- Closes the bottom, front and rear of a field rover's equipment box. Two a year; rain, mud and stones.
- Datum: middle of the side plates' lower edges; x forward, y left, z up.
- Side plates: y ±305 to ±315. Edges run flat to x ±145, turn with an 18.5 mm radius, then lean out 14° to the upper covers' line at z 217.
- M4 threads in those edges, at y ±311: x ±90, and 25 and 185 mm up each slant.
- Battery: 236 × 400 mm flange, enters from below and shifts 8 mm along y. Its door's supports: x ±134, y ±60 and ±180.
- Electronics tray: M4 at x ±75, y ±235.
- Front slant: 404 × 106 mm air opening, centred 117 mm up; its frame's supports at y 0 and ±215, 78 mm above and below centre.
- Rear slant, 170 mm up: M25 glands at y −95, −38 and 38; M32 at y 95.
- Load: 16 kg hung or standing on the floor, tripled by bumps.

One sheet makes the floor and both slants, so the two lower corners have no seam. I use 1.5 mm 5052, which bends well and resists weather. All openings are laser-cut in the flat, then two rolled corners of 20 mm outside radius follow the side plates.

The sheet is 630 mm wide and covers the plates' edges. Twelve 4.5 mm holes take its screws, which share the 16 kg: about 40 N each in a bump.

The battery opening is 242 × 420 mm. That leaves 3 mm a side across the flange and 10 mm along it, enough for the 8 mm shift. Only 24 mm of flat floor remains beside it, but the bend next to that strip stiffens it.

Holes of 7.1 mm take pressed-in standoffs for the door and air frame. Four 4 mm holes near the floor's corners drain it. The upper edges stop 1 mm short of the covers' line to leave room for a seal.

The part in CadQuery (millimetres):

```python
"""Tub. z counts from the ground, so the side plates' lower edges, the brief's datum, lie at z 148.5."""

import math
import cadquery as cq

WALL_Y = 315  # outer face of the side plates
CLEAR = {3: 3.4, 4: 4.5, 5: 5.5, 6: 6.6, 8: 9}
BOX_TOP, BOX_BOTTOM, BOX_HALF = 428, 147, 215
SHOULDER_R, CHINE_R, BOX_LEAN, SKIN_T = 55, 20, 14, 1.5
SKIRT, SEAM_GAP = 8, 1  # the covers end this far under their shoulders
FLOOR_SCREW_X, WALL_SCREWS = 90, (25, 185)
SKIN_SCREW_Y = WALL_Y - 4
HATCH_AT = 117
HATCH_OPENING = (404, 106, 6)
FRAME_SCREWS = [(x, y) for x in (-215, 0, 215) for y in (-78, 78)]
FRAME_STANDOFF_HOLE = 7.1
MOTOR_GLAND = 38
DECK_GLAND = 95
FITTING_AT = 170
FITTING_PLAY = 0.5
MOTOR_LEAD = 9
GLANDS = {  # place across the rear wall, and thread; the rest lays out the leads in each gland's rubber insert, and isn't cut here
    "Motor": (-MOTOR_GLAND, 25, [(MOTOR_LEAD, 0, 0)]),
    "Axle": (MOTOR_GLAND, 25, [(MOTOR_LEAD, 2.5, 0), (4, 5.5, 180)]),
    "Deck": (-DECK_GLAND, 25, [(d, 5, 90 * k) for k, d in enumerate((4, 4, 6, 4))]),
    "Tail": (DECK_GLAND, 32, [(d, 8, 60 * k) for k, d in enumerate((6, 5, 6, 5, 7, 5))]),
}
DOOR_OPENING = (242, 420, 6)
DOOR_HANGERS, DOOR_LOCKS = ([(i * 134, j * y) for i in (-1, 1) for j in (-1, 1)] for y in (60, 180))  # the door has keyholes at the first four and round holes at the others; the tub's are all round
DOOR_SCREWS = DOOR_HANGERS + DOOR_LOCKS
WEEP_D, WEEP_AT = 4, (130, 270)
TRAY_SPAN = 215
TRAY_BOLT = (75, TRAY_SPAN + 20)


def polar(radius, angle, about=(0, 0)):
    return (about[0] + radius * math.cos(math.radians(angle)), about[1] + radius * math.sin(math.radians(angle)))


def corners(x, y):
    return [(i * x, j * y) for i in (-1, 1) for j in (-1, 1)]


LEAN = math.radians(BOX_LEAN)
KNEE = (BOX_HALF, BOX_TOP - SHOULDER_R - SKIRT)
WALL_L = (KNEE[1] - BOX_BOTTOM - CHINE_R * (1 - math.sin(LEAN))) / math.cos(LEAN)
CHINE = polar(-CHINE_R, -BOX_LEAN, polar(-WALL_L, 90 - BOX_LEAN, KNEE))
FLOOR_Z = BOX_BOTTOM + SKIN_T


def wall_plane(way):
    """The outer face of the front (1) or rear (-1) wall: y up the slant from the chine, z outward."""
    x, z = polar(CHINE_R, -BOX_LEAN, CHINE)
    return cq.Plane(origin=(way * x, 0, z), xDir=(0, way, 0), normal=(way * math.cos(LEAN), 0, -math.sin(LEAN)))


def skin():
    """The box's skin below its seam."""
    edge = polar(-SEAM_GAP, 90 - BOX_LEAN, KNEE)
    outer, inner = ([polar(CHINE_R - inset, a, CHINE) for a in (-BOX_LEAN, -45, -90)] for inset in (0, SKIN_T))
    return (
        cq.Workplane("XZ", origin=(0, WALL_Y, 0))
        .moveTo(0, BOX_BOTTOM)
        .lineTo(*outer[2])
        .threePointArc(outer[1], outer[0])
        .lineTo(*edge)
        .lineTo(*polar(-SKIN_T, -BOX_LEAN, edge))
        .lineTo(*inner[0])
        .threePointArc(inner[1], inner[2])
        .lineTo(0, FLOOR_Z)
        .close()
        .extrude(2 * WALL_Y)
        .mirror("YZ", union=True)
    )


def opening(width, height, radius):
    return cq.Sketch().rect(width, height).vertices().fillet(radius).reset()


def floor_holes():
    return (
        opening(*DOOR_OPENING)
        .push(DOOR_SCREWS)
        .circle(FRAME_STANDOFF_HOLE / 2)
        .reset()
        .push(corners(*TRAY_BOLT) + corners(FLOOR_SCREW_X, SKIN_SCREW_Y))
        .circle(CLEAR[4] / 2)
        .reset()
        .push(corners(*WEEP_AT))
        .circle(WEEP_D / 2)
        .reset()
    )


tub = skin().cut(cq.Workplane("XY", origin=(0, 0, FLOOR_Z)).placeSketch(floor_holes()).extrude(-5))

wall_screws = [(y, up) for y in (-SKIN_SCREW_Y, SKIN_SCREW_Y) for up in WALL_SCREWS]
for way in (-1, 1):
    tub = tub.cut(cq.Workplane(wall_plane(way)).pushPoints(wall_screws).circle(CLEAR[4] / 2).extrude(-5))

hatch = opening(*HATCH_OPENING).push(FRAME_SCREWS).circle(FRAME_STANDOFF_HOLE / 2).reset()
tub = tub.cut(cq.Workplane(wall_plane(1)).center(0, HATCH_AT).placeSketch(hatch).extrude(-5))

for y, size, _ in GLANDS.values():
    tub = tub.cut(
        cq.Workplane(wall_plane(-1)).moveTo(-y, FITTING_AT).circle((size + FITTING_PLAY) / 2).extrude(-5)
    )

result = tub
```
